Wanted: the carrier for four rollers in a peristaltic pump, one a year. Datum: rotor axis, back face.
- Rollers hang behind it on a 44.8 mm circle, 90 degrees apart. Each axle has a 5 mm pilot that enters by 2.6 mm, and is held by an M3 screw from the front with a 6 mm washer.
- A hub behind has a 19 mm rim that enters by 1.5 mm, and four M3 threads on a 13 mm circle, in line with the rollers. The 5 mm motor shaft ends 3 mm inside this part.
- It turns in a 58 mm opening in a 6 mm cover, and shouldn't stand out of it.
- Each roller is pushed toward the axis with 25 N, 4 mm behind the back face. The motor gives at most 0.55 N m.
- The rollers must be visible from the front.

Since the rollers must show, the carrier is clear acrylic and has four arms instead of a full disc. It is 6 mm thick, flush with the cover.

Each arm ends in a 4.5 mm radius round its screw, which supports the 6 mm washer all round and reaches 26.9 mm from the axis. That clears the opening by 2.1 mm. The arms widen to about 19 mm at the root, where 10 mm fillets join them.

The roller's push acts 7 mm from the mid-plane: 25 × 7 = 175 N mm. With only 4.5 mm of width counted beside the axle's seat, that is about 7 MPa.

A laser cuts the outline. The 19 mm hub seat and the four 5 mm axle seats, 3 mm deep, are milled in one clamping, so that all rollers run on one circle. The middle hole is 5.4 mm and clears the shaft; the hub alone does the centring.

The part in FreeCAD (millimetres):

```python
"""Rotor cross."""

import math

import FreeCAD as App
import Part
from FreeCAD import Vector

M3_CLEAR = 3.4
LEAD_IN = 0.3
COVER_T = 6
ROLLER_CIRCLE = 44.8
CROSS_T, CROSS_TIP_R, CROSS_FLANK, CROSS_ROOT_R = COVER_T, 4.5, 20, 10
AXLE_PILOT_D = 5
AXLE_PILOT_SEAT = 3
HUB_D, HUB_CIRCLE, SHAFT_CLEAR = 19, 13, 5.4
HUB_SEAT = 1.5  # the hub's rim pilots in the cross


def polar(r, angle):
    return Vector(r * math.cos(math.radians(angle)), r * math.sin(math.radians(angle)), 0)


def cross_outline():
    tip = Vector(ROLLER_CIRCLE / 2, 0, 0)
    shoulder = tip + polar(CROSS_TIP_R, 90 - CROSS_FLANK)
    low_shoulder = Vector(shoulder.x, -shoulder.y, 0)
    slope = math.tan(math.radians(CROSS_FLANK))
    root = (shoulder.y + shoulder.x * slope) / (1 + slope)
    arm = [
        Part.LineSegment(Vector(root, -root, 0), low_shoulder).toShape(),
        Part.Arc(low_shoulder, tip + Vector(CROSS_TIP_R, 0, 0), shoulder).toShape(),
        Part.LineSegment(shoulder, Vector(root, root, 0)).toShape(),
    ]
    edges = [e.rotated(Vector(0, 0, 0), Vector(0, 0, 1), 90 * k) for k in range(4) for e in arm]
    return Part.Face(Part.Wire(edges))


cross = cross_outline().extrude(Vector(0, 0, CROSS_T))
roots = [
    e for e in cross.Edges
    if abs(e.CenterOfMass.z - CROSS_T / 2) < 1e-3
    and math.hypot(e.CenterOfMass.x, e.CenterOfMass.y) < ROLLER_CIRCLE / 2
]
cross = cross.makeFillet(CROSS_ROOT_R, roots)

holes = [
    Part.makeCylinder(SHAFT_CLEAR / 2, CROSS_T),
    Part.makeCylinder(HUB_D / 2, HUB_SEAT),
    Part.makeCone(HUB_D / 2 + LEAD_IN, HUB_D / 2, LEAD_IN),
]
for k in range(4):
    holes.append(Part.makeCylinder(M3_CLEAR / 2, CROSS_T, polar(HUB_CIRCLE / 2, 90 * k)))
    axle = polar(ROLLER_CIRCLE / 2, 90 * k)
    holes.append(Part.makeCylinder(M3_CLEAR / 2, CROSS_T, axle))
    holes.append(Part.makeCylinder(AXLE_PILOT_D / 2, AXLE_PILOT_SEAT, axle))
    holes.append(Part.makeCone(AXLE_PILOT_D / 2 + LEAD_IN, AXLE_PILOT_D / 2, LEAD_IN, axle))

for hole in holes:
    cross = cross.cut(hole)

result = cross.removeSplitter()
Part.show(result)
```
